Where two bodies of a painting robot's wrist turn on each other, grease must stay in and wash solvent out. This part closes the joint on the fixed side and also secures the bearing. Positions run outward from the fixed body's end face.

- Fixed body: aluminium, 155 mm outside, bored for a bearing of 136 mm outside diameter that ends flush with the face.
- The bearing's outer ring must be clamped; its inner ring, 127 mm across at the face, turns.
- Lip seal: 126 x 135 x 4.5 mm. It runs on a 126 mm track on the turning body.
- The turning body's shoulder passes 8 mm from the face.
- Tilting moment on the joint: up to 200 N m.
- Nothing may catch hoses or hold paint on the outside.
- Supply 400 a year.

One ring can do both jobs if clamp and seal seat lie one above the other. Its inner face has a land from 131 to 135.6 mm that presses on the bearing's outer ring. The rest stands back 0.2 mm, so the screws pinch the bearing and not the body. That gap would let grease out past the bearing's outer ring, and solvent and paint in, so the ring is laid in flange sealant, which fills it; the sealant is kept off the land and the bearing. Above a 2.5 mm lip a 135 mm bore, 4.5 mm deep, takes the seal flush.

That makes the ring 7 mm thick and leaves 1 mm to the turning shoulder. Screw heads cannot stand out into that gap, so eight M3 screws are sunk 3.2 mm. At 200 N m the most loaded one gains about 4 × 200 / (8 × 0.145) = 690 N, which an M3 bears.

The outside is 154 mm, just inside the body's edge. The ring is 6061, turned from tube and drilled.

The model, in build123d:

```python
"""J5 seal cap."""

import math
from collections import namedtuple
from types import SimpleNamespace as Sizes
from build123d import *

CLEARANCE = {3: 3.4, 4: 4.5, 5: 5.5, 6: 6.6, 8: 9, 10: 11, 12: 13.5, 16: 17.5, 20: 22}
COUNTERBORE = {3: 6, 4: 7.5, 5: 9.5, 6: 11, 8: 14, 10: 17, 12: 20, 16: 26}
DRILL_POINT = 140
Z = Vector(0, 0, 1)
Holes = namedtuple("Holes", "spots along d depth thread pitch length seat_d seat_depth reamed", defaults=(0, 0, 0, 0, 0, False))


def sin(angle):
    return math.sin(math.radians(angle))


def cos(angle):
    return math.cos(math.radians(angle))


def cleared(spots, along, m, depth, sunk=0):
    """Clearance holes, counterbored if the heads are sunk."""
    return Holes([Vector(s) for s in spots], along, CLEARANCE[m], depth, seat_d=COUNTERBORE[m] if sunk else 0, seat_depth=sunk)


def around(count, first=0):
    return [first + 360 * k / count for k in range(count)]


def ring(radius, angles, z=0, x=0):
    return [Vector(x + radius * cos(a), radius * sin(a), z) for a in angles]


NIP = 0.2
KNUCKLE_R = 77
J5_CAP = Sizes(outer=KNUCKLE_R, track=63, bolt_r=72.5)
CAP_THICKNESS, CAP_ANGLES = 7, around(8, 22.5)


def broken(profile):
    """A profile's points (r, z); a third number chamfers that corner."""
    points = []
    for k, (r, z, *chamfer_size) in enumerate(profile):
        if not chamfer_size:
            points.append((r, z))
            continue
        for other in (profile[k - 1], profile[(k + 1) % len(profile)]):
            share = chamfer_size[0] / math.dist((r, z), other[:2])
            points.append((r + (other[0] - r) * share, z + (other[1] - z) * share))
    return points


def half_section(profile):
    return Face(Wire.make_polygon([(r, 0, z) for r, z in broken(profile)]))


def spun(profile):
    return Solid.revolve(half_section(profile), 360, Axis.Z)


def drill(patterns):
    """Cuts hole patterns into the part that is being built. Threads are plain, at their major diameter."""
    for h in patterns.values():
        steps = [(h.seat_d / 2, h.seat_depth)] * bool(h.seat_d) + [(h.thread / 2, h.length)] * bool(h.thread) + [(h.d / 2, h.depth)] * bool(h.d)
        profile, top = [(0, -0.5)], -0.5
        for radius, bottom in steps:
            profile += [(radius, top), (radius, bottom)]
            top = bottom
        cutter = spun(profile + [(0, h.depth + h.d / 2 * cos(DRILL_POINT / 2) / sin(DRILL_POINT / 2))])
        add([Plane(spot, z_dir=h.along) * cutter for spot in h.spots], mode=Mode.SUBTRACT)


def cap_profile(cap):
    return [(cap.track + 2.5, 0), (cap.track + 4.8, 0), (cap.track + 5.2, NIP), (cap.outer, NIP, 0.3), (cap.outer, CAP_THICKNESS, 0.5), (cap.track + 4.5, CAP_THICKNESS, 0.3), (cap.track + 4.5, 2.5), (cap.track + 2.5, 2.5)]


def cap_holes(cap):
    return {"screws": cleared(ring(cap.bolt_r, CAP_ANGLES, CAP_THICKNESS), -Z, 3, CAP_THICKNESS + 1, sunk=3.2)}


cap = J5_CAP
profile = cap_profile(cap)
patterns = cap_holes(cap)

with BuildPart() as piece:
    revolve(half_section(profile), Axis.Z)
    drill(patterns or {})

result = piece.part
```
